Lift for a 22.5 g indoor flyer comes from this rotor alone: 0.31 N in a climb, at 5,800 rpm against the air, clockwise from above, with 3 mN·m on the shaft and 4.5 at most. It goes on the lower end of a knurled 1.5 mm steel shaft that ends 4.5 mm above the floor on which the toy stands, or 4.2 when it hangs in its end play at rest. Above it a gear cover begins at 12.4 mm, and foam vanes come down to about 10 mm over the blades' tips; round it is a foam ring with a 120 mm bore, in which sensors reach in to radius 56.9 from 9.5 mm upward. In hard landings it may strike the floor, and fingers may touch it; 200,000 a year.

Blades that meet fingers and floors should bend, so this is polypropylene, injection moulded. A diameter of 112 mm uses most of the bore and leaves 4 mm all round.

Two cambered blades, about 17 mm in chord at their widest, are pitched at roughly 24 degrees near the hub and 16 toward the tips, because the tips move faster. They are 0.7 mm thick and grow to 1.1 where they leave the hub, where bending is greatest. They lie between about 2.6 and 8.6 mm above the floor, or 0.3 lower at rest, under the vanes and the sensors.

The 4.6 mm hub has a 1.4 mm bore, 5.5 mm deep and 0.1 tight on the knurl over about 5 mm of that, for the torque. The bore is closed below, so lift pushes on the shaft's end and not on the press fit. The solid stub under it is 3 mm long, stays 1.2 mm above the floor at rest and passes a landing's blow straight into the shaft.

The part in FreeCAD (millimetres):

```python
"""Propeller."""

import math
import FreeCAD as App
import Part
from FreeCAD import Vector

PROP_D, BLADE_T, ROOT_T, ROOT_L = 112, 0.7, 1.3, 14  # the blade thickens toward the hub
BLADE = [  # x; tail y, z; nose y, z; camber
    (1, 1.5, 6.2, -1.5, 7.2, 0.1),
    (7, 4.8, 4.6, -2.3, 7.8, 0.3),
    (16, 9.5, 3.4, -3, 8.2, 0.6),
    (26, 12.5, 3, -3.2, 8, 0.8),
    (37, 12, 3, -3.2, 7.6, 0.8),
    (47, 9, 3.6, -3.2, 7, 0.7),
    (52.5, 6.3, 4.2, -3.1, 6.6, 0.5),
    (55, 4.3, 4.6, -2.2, 6.2, 0.3),
    (PROP_D / 2, 2.4, 5, -0.8, 5.8, 0.1),
]
PROP_HUB_D, PROP_HUB_BOTTOM, PROP_HUB_TOP, STUB_D, STUB_BOTTOM = 4.6, 5.3, 10, 3.7, 1.5  # the toy stands and lands on its ring, with the stub clear
SHAFT_D = 1.5
SHAFT_BOTTOM = 4.5
PRESS = 0.1


def lean(height, angle):
    return height * math.tan(math.radians(angle))


def fair(rows):
    """The rows, with one more on a smooth curve between each two."""
    before, after = ([3 * a - 3 * b + c for a, b, c in zip(*end)] for end in (rows[:3], rows[:-4:-1]))
    run, out = [before, *rows, after], [rows[0]]
    for four in zip(run, run[1:], run[2:], run[3:]):
        out += [[(9 * (b + c) - a - d) / 16 for a, b, c, d in zip(*four)], four[2]]
    return out


def slot(nose, crown, tail, width):
    """The outline around an upward arc, with round ends."""
    center = Part.Circle(nose, crown, tail).Center
    up_nose, up_crown, up_tail = [(p - center).normalize() * (width / 2) for p in (nose, crown, tail)]
    ahead = Vector(1, 0, 0).cross(up_nose)
    behind = Vector(-1, 0, 0).cross(up_tail)
    arcs = [
        Part.Arc(nose + up_nose, crown + up_crown, tail + up_tail),
        Part.Arc(tail + up_tail, tail + behind, tail - up_tail),
        Part.Arc(tail - up_tail, crown - up_crown, nose - up_nose),
        Part.Arc(nose - up_nose, nose + ahead, nose + up_nose),
    ]
    return Part.Wire([arc.toShape() for arc in arcs])


def blade():
    """A cambered plate with round edges, along +x."""
    sections = []
    for x, tail_y, tail_z, nose_y, nose_z, camber in fair(BLADE):
        nose = Vector(x, nose_y, nose_z)
        crown = Vector(x, (nose_y + tail_y) / 2, (nose_z + tail_z) / 2 + camber)
        tail = Vector(x, tail_y, tail_z)
        sections.append(slot(nose, crown, tail, BLADE_T + (ROOT_T - BLADE_T) * max(0, 1 - x / ROOT_L) ** 2))
    return Part.makeLoft(sections, True, False, False, 8)


def make_propeller():
    # the stub's lower corner is rounded in the profile
    radius = 1.2
    corner = Vector(STUB_D / 2, 0, STUB_BOTTOM)
    stub_top = Vector(STUB_D / 2 + lean(3, 1), 0, PROP_HUB_BOTTOM - 0.5)
    wall = (stub_top - corner).normalize()
    setback = radius / math.tan(math.acos(-wall.x) / 2)
    center = corner + Vector(-setback, 0, radius)
    round_start = corner + Vector(-setback, 0, 0)
    round_middle = center + (corner - center).normalize() * radius
    round_end = corner + wall * setback

    outline = Part.makePolygon([
        round_end,
        stub_top,
        Vector(PROP_HUB_D / 2, 0, PROP_HUB_BOTTOM),
        Vector(PROP_HUB_D / 2, 0, PROP_HUB_TOP - 1),
        Vector(PROP_HUB_D / 2 - 0.7, 0, PROP_HUB_TOP),
        Vector(0, 0, PROP_HUB_TOP),
        Vector(0, 0, STUB_BOTTOM),
        round_start,
    ])
    rounding = Part.Arc(round_start, round_middle, round_end).toShape()
    section = Part.Face(Part.Wire(outline.Edges + [rounding]))
    hub = section.revolve(Vector(0, 0, 0), Vector(0, 0, 1), 360)

    first = blade()
    second = first.rotated(Vector(0, 0, 0), Vector(0, 0, 1), 180)
    part = hub.multiFuse([first, second]).removeSplitter()

    top, down = Vector(0, 0, PROP_HUB_TOP), Vector(0, 0, -1)
    sink_r = SHAFT_D / 2 + 0.2
    hole = Part.makeCylinder((SHAFT_D - PRESS) / 2, PROP_HUB_TOP - SHAFT_BOTTOM, top, down)
    sink = Part.makeCone(sink_r, 0, sink_r / math.tan(math.radians(60 / 2)), top, down)
    return part.cut(hole).cut(sink).removeSplitter()


result = make_propeller()
Part.show(result)
```
